This link joins the shoulder and elbow of a six-axis arm that handles 6 kg blanks. Datum: the shoulder axis, with the link upright, x forward, z up. The elbow axis is parallel, at z = 600.

Both reducers' output faces lie in one plane and face the link from the same side. The shoulder's is 118 mm across, with twelve M10 threads on an 84 mm circle. The elbow's is 96 mm, with twelve M8 on 66. Both outputs stand 24 mm out of their reducers' cases. 

On the reducer side the link carries an elbow stop block (two M6, 34 apart, around x −41, z 488) and a shoulder stop dog (two M8, 22 apart, 107 mm from the shoulder axis, 44° to the rear). On the far side, a conduit guide takes two M5, 60 apart, at x −62, z 282.

The peak shoulder torque is 1,029 N m. Sixty a year; keep it light.

A hollow link with a solid hub at each end is light and stiff, and sand casting in A356 makes it in one piece. Sixty a year pays for a pattern and core, not for a die.

Between the hubs the body is a rounded box 41 mm thick with 7 mm walls, bowed to the rear. At its narrowest it is 89 mm wide. Even the full 1,029 N m gives about 1,029,000/29,900 = 34 MPa there.

The hubs are 168 and 128 mm across. Each has a bored recess that centres on its reducer's output, and a 22 mm wall for the screws. Castings aren't accurate enough for that, so 3 mm of stock is left on the seats, which are machined from both sides.

Two 44 mm openings in the reducer side support the core and let the sand out. They are bored for pressed-in plugs. They sit near the middle of the width, where bending stress is low. Thickened pads give the stop block and the conduit guide enough metal for their threads.

The cavity starts at z = 95, which leaves 6 mm between its lower end and the stop dog's outer M8 thread. A start at z = 90 would leave only 1.1 mm, and a sand core can shift by that much.

The part in CadQuery (millimetres):

```python
"""Upper arm. y runs along the shoulder axis; the reducers' output faces lie at y = -78."""

import math
import cadquery as cq

LEAD_IN = 0.5
UPPER_ARM = 600
STOCK = 3  # left on the castings' machined faces
REDUCER_FACE_Y = -78
HUB_WALL = 22
BIG_OUTPUT, SMALL_OUTPUT = 118, 96
ARM_NEAR, ARM_FAR, ARM_WALL, LOWER_HUB_R, UPPER_HUB_R = -56, -100, 6, 84, 64
ARM_ROWS = [  # z, x0, x1
    (0, -78, 70), (85, -96, 36), (180, -110, -10), (275, -114, -16), (340, -110, -16),
    (430, -98, -9), (490, -85, 14), (550, -64, 40), (600, -52, 48)]
FULLNESS = 6  # 2 an ellipse, 6 nearly square
PLUGS, PLUG_D, PLUG_T = [(-64, 235), (-55, 412)], 44, 6
ARM_STOP_AT, ARM_STOP_SIZE = (-41, 488), (34, 60)
J2_DOG_AT, J2_DOG_TOP = -44, 128  # the dog's angle from the upright, negative to the rear, and its height before it is turned there
HUB_PIN_AT, HUB_LUG_AT = -45, -105  # angles from the upright
GUIDE_AT = (-62, 282)


def section(z, x0, x1, y0, y1):
    """A rounded outline across the arm."""
    edges = []
    for side in (1, -1):
        fine = []
        for k in range(401):
            c, s = math.cos(k * math.pi / 400), math.sin(k * math.pi / 400)
            across = math.copysign(abs(c) ** (2 / FULLNESS), c)
            up = side * s ** (2 / FULLNESS) if 0 < k < 400 else 0
            fine.append(cq.Vector((x0 + x1) / 2 + (x1 - x0) / 2 * across, (y0 + y1) / 2 + (y1 - y0) / 2 * up, z))
        run = [0]
        for a, b in zip(fine, fine[1:]):
            run.append(run[-1] + (b - a).Length)
        step = run[-1] / 12
        spots = [fine[0]]
        for k in range(1, 12):
            i = sum(r <= k * step for r in run) - 1
            spots.append(fine[i] + (fine[i + 1] - fine[i]) * ((k * step - run[i]) / (run[i + 1] - run[i])))
        spots.append(fine[-1])
        tangents = [cq.Vector(0, way * side * step, 0) for way in (1, -1)]
        edges.append(cq.Edge.makeSpline(spots, tangents=tangents, parameters=list(range(13)), scale=False))
    return cq.Wire.assembleEdges(edges)


def between(rows, z):
    """The row at z, on curves that pass through the given rows and never overshoot them."""
    rates = [[(v - u) / (b[0] - a[0]) for u, v in zip(a, b)] for a, b in zip(rows, rows[1:])]
    slopes = [rates[0]]
    for a, b in zip(rates, rates[1:]):
        slopes.append([2 * p * q / (p + q) if p * q > 0 else 0 for p, q in zip(a, b)])
    slopes.append(rates[-1])
    k = min(max(sum(r[0] <= z for r in rows) - 1, 0), len(rows) - 2)
    h = rows[k + 1][0] - rows[k][0]
    t = (z - rows[k][0]) / h
    return [
        (1 + 2 * t) * (1 - t) ** 2 * a + t * (1 - t) ** 2 * h * p + t * t * (3 - 2 * t) * b + t * t * (t - 1) * h * q
        for a, b, p, q in zip(rows[k], rows[k + 1], slopes[k], slopes[k + 1])]


def flowing(start, end, count, wall=0):
    """A smooth body up through the arm's rows; with a wall, the room inside it."""
    laid = [between(ARM_ROWS, start + (end - start) * k / (count - 1)) for k in range(count)]
    wires = [section(z, x0 + wall, x1 - wall, ARM_FAR + 2 + wall, ARM_NEAR - 1 - wall) for z, x0, x1 in laid]
    return cq.Workplane(obj=cq.Solid.makeLoft(wires, wall > 0))


def hub(z, radius):
    far = ARM_FAR - STOCK
    return (
        cq.Workplane("XY", origin=(0, 0, z))
        .polyline([(0, ARM_NEAR), (radius - 1, ARM_NEAR), (radius, (ARM_NEAR + far) / 2), (radius - 1, far), (0, far)])
        .close()
        .revolve(360, (0, 0, 0), (0, 1, 0))
        .edges(">Y").fillet(3)
        .edges("<Y").fillet(7)
    )


def bore(x, z, d, depth):
    """A seat bored from the near face, with its lead-in."""
    return (
        cq.Workplane("XY", origin=(x, ARM_NEAR, z))
        .polyline([(0, 0), (d / 2 + LEAD_IN, 0), (d / 2, -LEAD_IN), (d / 2, -depth), (0, -depth)])
        .close()
        .revolve(360, (0, 0, 0), (0, 1, 0))
    )


# casting
arm = flowing(0, UPPER_ARM, 16).union(hub(0, LOWER_HUB_R)).union(hub(UPPER_ARM, UPPER_HUB_R))

for x, z in PLUGS:
    boss = cq.Solid.makeCone(
        (PLUG_D + 14) / 2, (PLUG_D + 12) / 2, 12, cq.Vector(x, ARM_NEAR - 12, z), cq.Vector(0, 1, 0))
    arm = arm.union(cq.Workplane(obj=boss))

stop_pad = (
    cq.Workplane("XZ", origin=(ARM_STOP_AT[0], ARM_NEAR, ARM_STOP_AT[1]))
    .rect(*ARM_STOP_SIZE)
    .extrude(6)
    .edges("|Y").fillet(6)
)
dog_pad = (
    cq.Workplane("XY", origin=(0, ARM_NEAR - 22, LOWER_HUB_R - 6))
    .box(24, 22, J2_DOG_TOP - LOWER_HUB_R + 6, centered=(True, False, False))
    .rotate((0, 0, 0), (0, 1, 0), J2_DOG_AT)
)
hub_lug = (
    cq.Workplane("XY", origin=(0, -80, LOWER_HUB_R - 6))
    .box(32, 32, 16, centered=(True, True, False))
    .rotate((0, 0, 0), (0, 1, 0), HUB_LUG_AT)
)
hub_pin = (
    cq.Workplane("XY", origin=(0, -84, UPPER_HUB_R - 6))
    .circle(14 / 2)
    .extrude(20)
    .rotate((0, 0, 0), (0, 1, 0), HUB_PIN_AT)
    .translate((0, 0, UPPER_ARM))
)
guide_pad = (
    cq.Workplane("XZ", origin=(GUIDE_AT[0], ARM_FAR + 9, GUIDE_AT[1]))
    .rect(76, 30)
    .extrude(9)
    .edges("|Y").fillet(8)
)
arm = arm.union(stop_pad).union(dog_pad).union(hub_lug).union(hub_pin).union(guide_pad)

# starts 6 mm clear of the stop dog's outer thread
arm = arm.cut(flowing(LOWER_HUB_R + 11, UPPER_ARM - UPPER_HUB_R - 6, 12, ARM_WALL + 1))
near = cq.Workplane("XZ", origin=(0, ARM_NEAR, 0))
arm = arm.cut(near.pushPoints(PLUGS).circle(PLUG_D / 2 - STOCK).extrude(16))

# reducer seats, hub faces and output bolts
for z, radius, output, bolt_circle, clearance in (
    (0, LOWER_HUB_R, BIG_OUTPUT, 84, 11),
    (UPPER_ARM, UPPER_HUB_R, SMALL_OUTPUT, 66, 9),
):
    arm = arm.cut(bore(0, z, output, ARM_NEAR - REDUCER_FACE_Y))
    arm = arm.cut(cq.Workplane("XZ", origin=(0, ARM_FAR, z)).circle(radius + 3).extrude(STOCK))
    arm = arm.cut(
        cq.Workplane("XZ", origin=(0, REDUCER_FACE_Y, z))
        .polarArray(bolt_circle / 2, 0, 360, 12)
        .circle(clearance / 2)
        .extrude(HUB_WALL)
    )

for x, z in PLUGS:
    arm = arm.cut(bore(x, z, PLUG_D, PLUG_T + 3))

# tapped holes
guide_screws = (
    cq.Workplane("XZ", origin=(GUIDE_AT[0], ARM_FAR, GUIDE_AT[1]))
    .pushPoints([(-30, 0), (30, 0)])
    .circle(5 / 2)
    .extrude(-16)
)
arm_stop_bolts = (
    cq.Workplane("XZ", origin=(ARM_STOP_AT[0], ARM_NEAR, ARM_STOP_AT[1]))
    .pushPoints([(0, -17), (0, 17)])
    .circle(6 / 2)
    .extrude(16)
)
arm = arm.cut(guide_screws).cut(arm_stop_bolts)

for d, depth in ((8, 19), (6.8, 21.5)):  # thread, then the core drilled on
    j2_dog_bolts = (
        cq.Workplane("XZ", origin=(0, ARM_NEAR, 107))
        .pushPoints([(0, -11), (0, 11)])
        .circle(d / 2)
        .extrude(depth)
        .rotate((0, 0, 0), (0, 1, 0), J2_DOG_AT)
    )
    arm = arm.cut(j2_dog_bolts)

result = arm
```
